A steel blade swings in a ring-shaped air chamber and has to be sealed and cushioned. Take the shaft axis and the chamber's middle as datum.

The chamber has a Ø35 bore, floors at ±14.5 and R1 corners. The blade is 3 thick; its edges are at radius 16.2 and ±13.2, and it has three 2.5 mm through holes. Its Ø12 hub runs into the blade's faces with R6.5 fillets and also ends at ±13.2; beyond it the shaft is Ø9.6. Round the shaft, a flush steel ring with a 9.8 bore forms each floor.

At each end of the swing the blade meets a stop whose flank lies 3 mm from the blade's mid-plane. The stop hangs on a pin 12.1 from the axis, 45° further round; the push must go through that pin.

Air acts from either side at up to 1.0 MPa, dry, 5 to 60 °C. Stops take 3.72 N·m, and blows of 0.02 J. Quantity: 2,000 a year.

Air comes from both sides, so I put two lips round the three free edges, one for each direction. A free lip stands 1.6 mm above the steel at the floors, where there is 1.3 of room, so it is squeezed 0.3, or 19%. Its R1.3 corners follow the chamber's.

The material is nitrile, moulded straight onto the finished shaft. It bonds there, covers each face of the blade 1 mm thick, thinning to nothing over the root fillet, and is keyed through the three holes. A separate boot could be peeled off by the air.

Round the shaft, a ring of the hub's own diameter carries on to the floor. It ends in a bead pressed 0.2 on the steel ring, which joins the lips and closes the way past the hub.

Each face has a pad 24 × 4 mm, 0.5 proud, making 6 mm over both. The root fillet leaves 0.7 mm of rubber under its inner edge, against 1.5 under its outer edge. But the blade turns as it presses, and squeezes the outer edge, 10.6 mm from the axis, 1.6 times as far as the inner one at 6.6. So the inner edge is strained only about 1.3 times as much as the outer, and the push stays near the pad's middle. That lies 12.1 × cos 45° = 8.6 mm from the axis, so the push meets the pin. Whether the pad lasts under 0.02 J blows is to be tested.

The model, in CadQuery:

```python
"""Vane rubber."""

from math import cos, radians, sqrt

import cadquery as cq

BORE_D = 35
CHAMBER_L = 29
BORE_CORNER_R = 1
SWING = 270
BACKUP_ID = 9.8
BACKUP_T = 1.1  # ground, flush with the floor within 0.02
RELIEF_DEPTH = 0.2  # on both sides of the inner ring
SHOULDER_D = 9.6  # meets the inner ring only
END_PLAY = 0.1
HUB_D = 12
BLADE_T = 3
BLADE_ROOT_R = 6.5
KEY_HOLES = 3  # the rubber passes through the blade here
KEY_HOLE_D = 2.5
KEY_HOLE_X = 13
KEY_HOLE_PITCH = 9
RUBBER_DEPTH = 1.3  # as fitted
SQUEEZE = 0.3
VANE_T = 5
LIP_W = 1.6
LIP_H = 0.6
HUB_BEAD_H = 0.2  # pressed flat on the back-up ring
BUMPER_T = 6  # over both pads
BUMPER_W = 4
BUMPER_L = 24
BLADE_L = CHAMBER_L - 2 * RUBBER_DEPTH
BLADE_R = BORE_D / 2 - RUBBER_DEPTH
PIN_X = 12.1  # the stop's pin, from the axis
FLOOR = CHAMBER_L / 2
BEARING_FACE = FLOOR + BACKUP_T + RELIEF_DEPTH
STEP_END = BEARING_FACE - END_PLAY / 2
STOP_ANGLE = (360 - SWING) / 2  # from the stopper's middle to the vane's, at either end
BUMPER_X = PIN_X * cos(radians(STOP_ANGLE))


def make_vane_shaft():
    """The steel inside the rubber: hub, blade and shoulders."""
    # Hub and blade; the blade points along +x
    shaft = (
        cq.Workplane("XY")
        .box(BORE_D, BLADE_T, BLADE_L, centered=(False, True, True))
        .intersect(cq.Workplane("XY").cylinder(BLADE_L, BLADE_R))
        .union(cq.Workplane("XY").cylinder(BLADE_L, HUB_D / 2))
        .edges("|Z")
        .edges("<X")
        .fillet(BLADE_ROOT_R)
    )
    # Holes that key the rubber
    key_holes = (
        cq.Workplane("XZ", origin=(KEY_HOLE_X, 0, 0))
        .rarray(1, KEY_HOLE_PITCH, 1, KEY_HOLES)
        .circle(KEY_HOLE_D / 2)
        .extrude(BLADE_T, both=True)
    )
    # Shoulders
    shoulders = cq.Workplane("XY").cylinder(2 * STEP_END, SHOULDER_D / 2)
    return shaft.cut(key_holes).union(shoulders)


steel = make_vane_shaft()
lip_y = (VANE_T - LIP_W) / 2
tip = sqrt((BORE_D / 2) ** 2 - lip_y**2) + SQUEEZE
end, corner = FLOOR + SQUEEZE, BORE_CORNER_R + SQUEEZE

# Two lips round the blade's free edges
lip = (
    cq.Workplane("XY", origin=(tip / 2, -lip_y, 0))
    .box(tip, LIP_W, 2 * end)
    .edges("|Y")
    .fillet(corner)
    .faces("|Y")
    .edges()
    .chamfer(LIP_H)
)

# Jacket over the blade
jacket = (
    cq.Workplane("XY", origin=(tip / 2, 0, 0))
    .box(tip - 2 * LIP_H, VANE_T, 2 * (end - LIP_H))
    .edges("|Y")
    .fillet(corner - LIP_H)
)

# A bumper pad on each face
bumpers = (
    cq.Workplane("XZ", origin=(BUMPER_X, 0, 0))
    .slot2D(BUMPER_L, BUMPER_W, 90)
    .extrude(BUMPER_T / 2, both=True)
)

# A ring at each end carries the hub's face on to the floor, and joins the lips with a bead round the shaft
ring = (
    cq.Workplane("XZ")
    .polyline(
        [
            (0, BLADE_L / 2),
            (HUB_D / 2, BLADE_L / 2),
            (HUB_D / 2, FLOOR),
            (HUB_D / 2 - HUB_BEAD_H, FLOOR + HUB_BEAD_H),
            (0, FLOOR + HUB_BEAD_H),
        ]
    )
    .close()
    .revolve(360, (0, 0, 0), (0, 1, 0))
)

# Bead and lips keep out of the back-up ring's bore
mouth = BACKUP_ID / 2
clearance = (
    cq.Workplane("XZ")
    .polyline([(0, FLOOR), (mouth, FLOOR), (mouth + 2 * SQUEEZE, end + SQUEEZE), (0, end + SQUEEZE)])
    .close()
    .revolve(360, (0, 0, 0), (0, 1, 0))
)

result = (
    jacket.union(lip)
    .union(lip.mirror("XZ"))
    .union(bumpers)
    .union(ring)
    .union(ring.mirror("XY"))
    .cut(clearance)
    .cut(clearance.mirror("XY"))
    .cut(steel)
)
```
